The flat frame of a small indoor robot car, 20,000 a year, carries 0.6 kg on its middle, while each drive wheel may push up with 25 N, 54.5 mm off the centre line. From a point on that line 41 mm ahead of the drive axle (x forward), it takes four hanging motor brackets with 11 x 2 mm stems at x = -20.7, y = ±15.7 and ±36.5, the outer pair slid in sideways; the motors' gear cases, flat against its underside from x = -52 to -15.3 and y = ±16.7 to ±35.5; a nut corner rising 0.7 mm into it inboard of each inner stem; two 26 mm discs, 2 thick, at x = -41, y = ±11.7, centred 11.25 below it; a 13 x 8.4 switch at x = -22; and four M3 caster screws at x = 48 and 72, y = ±15.5. Plugs of 7.3 x 4.7 mm pass up through it, the tyres stand 83 mm apart, and the pattern for customers' boards changes yearly without tooling.

A pattern that changes yearly without tooling points to laser-cut sheet, and acrylic cuts cleanly. The wheels bend the plate with 25 x 54.5 = 1,360 N mm. Taking only the 27 mm behind the switch, 3 mm sheet sees 34 MPa; 2 mm would see 76, more than acrylic bears.

The outline is a 135 mm circle cut to 75 wide, which leaves 4 mm to each tyre. Inner stems get closed slots with 0.3 mm play. Outer stems get notches open to the edge, so those brackets slide in from the side. A small trap beside each inner slot takes the nut's corner. The discs dip into 16 x 5 windows.

Two crosses, 7.5 mm wide in their long arms, pass the plugs. Their inner corners are square and raise the stress, so the leaning load needs a test. Two 40 x 4 slots and four 4.8 mm holes take boards. Only the front corners have holes: a rear pair, at x = -41 and y = ±33, would lie right over the drive axle, where the gear cases close it from below and leave no room for a screw head or nut.

CAD program (build123d, mm):

```python
"""Deck."""

from build123d import *

SIDES = (-1, 1)  # right, left; the robot runs toward +x, caster first
BASE_DEPTH, COVER_DEPTH = 8.7, 10.1
MOUNT_X = -20.3
DISC_SHOULDER = 3
DISC_T = 2
DISC_HUB_L = 3
DECK_D, DECK_W, DECK_X = 135, 75, 11.5
DECK_T = 3
AXLE_X = -41  # near the end, so that the motors' weight lies between the wheels and the caster
CROSS_Y, CROSS_LONG, CROSS_SHORT = 9.5, (21, 7.5), (7, 15)
SPARE_HOLE, CORNER_X, CORNER_PITCH, SPARE_X, SPARE_PITCH = 4.8, 64, 66, 36, 30
LONG_SLOT, LONG_SLOT_Y = (40, 4), 32.5
LONG_SLOT_X = 31.5
M3_CLEAR, SLOT_PLAY, SLOT_CORNER = 3.4, 0.3, 0.5
DISC_WINDOW, NUT_TRAP = (16, 5), (2.6, 2.8)
BRACKET_W = 11
BRACKET_T = 2
SWITCH_X = -22
SWITCH_BODY = (8.4, 13)
CASTER_X = 60
CASTER_PITCH = (24, 31)
PARTING_Y = DECK_W / 2 - BRACKET_T - COVER_DEPTH
INNER_Y = PARTING_Y - BASE_DEPTH - BRACKET_T / 2
BRACKET_X = AXLE_X - MOUNT_X
DISC_OUT = BASE_DEPTH + DISC_SHOULDER + DISC_HUB_L
DISC_Y = PARTING_Y - DISC_OUT + DISC_T / 2
CASTER_HOLES = [(a * CASTER_PITCH[0] / 2, b * CASTER_PITCH[1] / 2) for a in SIDES for b in SIDES]


def flatted(diameter, flats, rotation=0):
    """A circle with two flats, which face along x unless it is turned."""
    with BuildSketch() as section:
        Circle(diameter / 2)
        Rectangle(flats, diameter + 1, rotation=rotation, mode=Mode.INTERSECT)
    return section.sketch


def deck_outline():
    with BuildSketch() as outline:
        with Locations((DECK_X, 0)):
            add(flatted(DECK_D, DECK_W, 90))
        with Locations(*[(0, s * CROSS_Y) for s in SIDES]):
            Rectangle(*CROSS_LONG, mode=Mode.SUBTRACT)
            Rectangle(*CROSS_SHORT, mode=Mode.SUBTRACT)
        with Locations(*[(LONG_SLOT_X, s * LONG_SLOT_Y) for s in SIDES]):
            Rectangle(*LONG_SLOT, mode=Mode.SUBTRACT)
        # Holes for boards; none at the rear corners, which the gear cases close from below
        with Locations(*[(x, s * pitch / 2) for x, pitch in ((CORNER_X, CORNER_PITCH), (SPARE_X, SPARE_PITCH)) for s in SIDES]):
            Circle(SPARE_HOLE / 2, mode=Mode.SUBTRACT)
        # Slots and edge notches for the brackets; beside each slot a trap takes a corner of the upper nut
        for y, width in ((INNER_Y, BRACKET_T), (DECK_W / 2, 2 * BRACKET_T)):
            with Locations(*[(BRACKET_X, s * y) for s in SIDES]):
                RectangleRounded(BRACKET_W + SLOT_PLAY, width + SLOT_PLAY, SLOT_CORNER, mode=Mode.SUBTRACT)
        with Locations(*[(BRACKET_X, s * (INNER_Y - NUT_TRAP[1] / 2)) for s in SIDES]):
            RectangleRounded(NUT_TRAP[0], NUT_TRAP[1] + BRACKET_T, SLOT_CORNER, mode=Mode.SUBTRACT)
        # Openings for the slotted discs, the caster's screws and the switch
        with Locations(*[(AXLE_X, s * DISC_Y) for s in SIDES]):
            SlotOverall(*DISC_WINDOW, mode=Mode.SUBTRACT)
        with Locations(*[(CASTER_X + x, y) for x, y in CASTER_HOLES]):
            Circle(M3_CLEAR / 2, mode=Mode.SUBTRACT)
        with Locations((SWITCH_X, 0)):
            RectangleRounded(SWITCH_BODY[1] + SLOT_PLAY, SWITCH_BODY[0] + SLOT_PLAY, SLOT_CORNER, mode=Mode.SUBTRACT)
    return outline.sketch


with BuildPart() as deck:
    extrude(deck_outline(), amount=DECK_T)

result = deck.part
```
